We need the top cover of a sealed electronics body, 80 a year. It must also get rid of 17 W, with a rise of no more than 30 K in still air at 14 W/m²K. Datum: rotors' centre, on the hull's top, z up, y aft, mm. It is held by M2 screws at (±33.5, −64), (±38.3, 14) and (±38.3, 52), over a sponge gasket. A computer hangs inside: board face at z 13, M2.5 screws at (±28.5, 37) and (±28.5, −43), with a hot module 45 x 70 x 11.2 on top, centred at y −3. On the roof, at z 28, a lamp rack stands on M2.5 screws at (±24.5, −59) and lidar legs at (±15, 54.5); keep tool room round them. Midway across, sealed M9 sockets pass through the front wall, y −64, z 16, and the rear wall, y 59, z 10. Hosed; air to 50 °C.

The heat settles material and shape. A plain cover of this size has about 0.020 m² of skin: 17 / (14 × 0.020) = 61 K. So I mill it from 6061 with eleven fins on the roof, 1.3 mm thick, 84 long and 15 high, at a pitch of 6.5. They bring the free area to 0.047 m² and the rise to 26 K. Narrow gaps may cool worse, so this needs measuring. The gaps are open at both ends and drain.

The roof is 2.6 mm thick and its underside lies 1.2 mm above the computer's module, which a squeezed thermal pad fills. The fins stop short of the rack's and legs' screws to leave room for tools.

Walls are 1.3 mm. Posts for the tapped M2.5 holes grow out of them, so no hole breaks through the roof into the wet. A 2.5 mm flange with rounded ears takes the six hull screws. The outside is milled first, then the part is turned over and hollowed.

The part in CadQuery (millimetres):

```python
"""Lid."""

import math
import cadquery as cq

PITCH = {2: 0.4, 2.5: 0.45, 3: 0.5, 4: 0.7}
TAP_RUN_OUT = 1
LID_HALF, LID_FRONT, LID_REAR, LID_H, LID_NOTCH, LID_CORNER = 34, -64, 59, 28, 7, 5
LID_WALL, LID_ROOF, LID_FLANGE, LID_FLANGE_T, LID_EAR_R, LID_POST_Z, LID_BLEND = 1.3, 2.6, 2.5, 2.5, 3, 13, 3.4
LID_SCREWS = [(s * x, y) for x, y in ((33.5, -64), (38.3, 14), (38.3, 52)) for s in (1, -1)]
LID_FINS, LID_FIN_PITCH, LID_FIN = 11, 6.5, (1.3, 84, 15)  # the roof is the computer's heat sink
LID_FIN_Y = -2  # the fins stop short of the roof's screw holes, to leave room for the drill's collet
FRONT_PORT_Z, REAR_PORT_Z, PORT_D, LID_THREAD = 16, 10, 9.1, 6.5
RACK_SCREWS = [(s * 24.5, -59) for s in (1, -1)]
LEG_X = 15
LEG_TAB_Y = 54.5
COMPUTER_Y = -3
COMPUTER_HOLES = (57, 80)
COMPUTER_THREAD = 5.2
COMPUTER_SCREWS = [(i * COMPUTER_HOLES[0] / 2, COMPUTER_Y + j * COMPUTER_HOLES[1] / 2) for i in (1, -1) for j in (1, -1)]
ROOF_SCREWS = RACK_SCREWS + [(s * LEG_X, LEG_TAB_Y) for s in (1, -1)]


def pegs(points, z, d, length):
    """Round pegs standing on height z, or hanging from it if the length is negative."""
    return cq.Workplane("XY", origin=(0, 0, z)).pushPoints(points).circle(d / 2).extrude(length)


def tapped(points, z, d, depth):
    """Blind threads, with the tap drill's hole running on beyond them."""
    run_out = math.copysign(TAP_RUN_OUT, depth)
    return pegs(points, z, d, depth).union(pegs(points, z, d - PITCH[d], depth + run_out))


def slab(outline, z0, z1):
    """Extrudes an outline of the XY plane between two heights."""
    return cq.Workplane("XY", origin=(0, 0, z0)).placeSketch(cq.Sketch().face(outline)).extrude(z1 - z0)


def lid_outline(grow=0):
    """The lid's walls in plan, grown outward."""
    half = [(LID_HALF - LID_NOTCH, LID_FRONT), (LID_HALF, LID_FRONT + LID_NOTCH), (LID_HALF, LID_REAR)]
    points = half + [(-x, y) for x, y in reversed(half)]
    plan = cq.Sketch().polygon(points + points[:1]).vertices().fillet(LID_CORNER).reset()
    outline = plan.wires().val()
    return outline.offset2D(grow)[0] if grow else outline


def blended(plan, blend):
    """The outline of a plan with its inner corners rounded, or its outer ones if blend is negative."""
    return plan.wires().val().offset2D(blend)[0].offset2D(-blend)[0]


def lid_flange_outline():
    plan = (
        cq.Sketch()
        .face(lid_outline(LID_FLANGE))
        .push(LID_SCREWS)
        .circle(LID_EAR_R)
        .reset()
        .clean()
    )
    return blended(plan, LID_BLEND)


def lid_room_outline():
    """The lid's room above the computer's board, between the screw posts that stand on its walls."""
    plan = (
        cq.Sketch()
        .face(lid_outline(-LID_WALL))
        .push([(x + math.copysign(3, x), y) for x, y in COMPUTER_SCREWS])
        .slot(6, 5.6, mode="s")
        .reset()
        .push([(x, y + math.copysign(3, y)) for x, y in ROOF_SCREWS])
        .slot(6, 5.6, angle=90, mode="s")
        .reset()
        .clean()
    )
    return blended(plan, -LID_BLEND)


fins = (
    cq.Workplane("XY", origin=(0, LID_FIN_Y, LID_H))
    .rarray(LID_FIN_PITCH, 1, LID_FINS, 1)
    .box(*LID_FIN, centered=(True, True, False))
)
front_port = cq.Workplane("XZ", origin=(0, LID_FRONT, FRONT_PORT_Z)).circle(PORT_D / 2).extrude(-3)
rear_port = cq.Workplane("XZ", origin=(0, LID_REAR, REAR_PORT_Z)).circle(PORT_D / 2).extrude(3)

result = (
    slab(lid_outline(), 0, LID_H)
    .faces(">Z").edges().chamfer(0.4)
    .union(slab(lid_flange_outline(), 0, LID_FLANGE_T))
    .cut(slab(lid_outline(-LID_WALL), 0, LID_POST_Z))
    .cut(slab(lid_room_outline(), LID_POST_Z, LID_H - LID_ROOF))
    .union(fins)
    .cut(pegs(LID_SCREWS, 0, 2.2, LID_FLANGE_T))
    .cut(tapped(COMPUTER_SCREWS, LID_POST_Z, 2.5, COMPUTER_THREAD))
    .cut(tapped(ROOF_SCREWS, LID_H, 2.5, -LID_THREAD))
    .cut(front_port)
    .cut(rear_port)
)
```
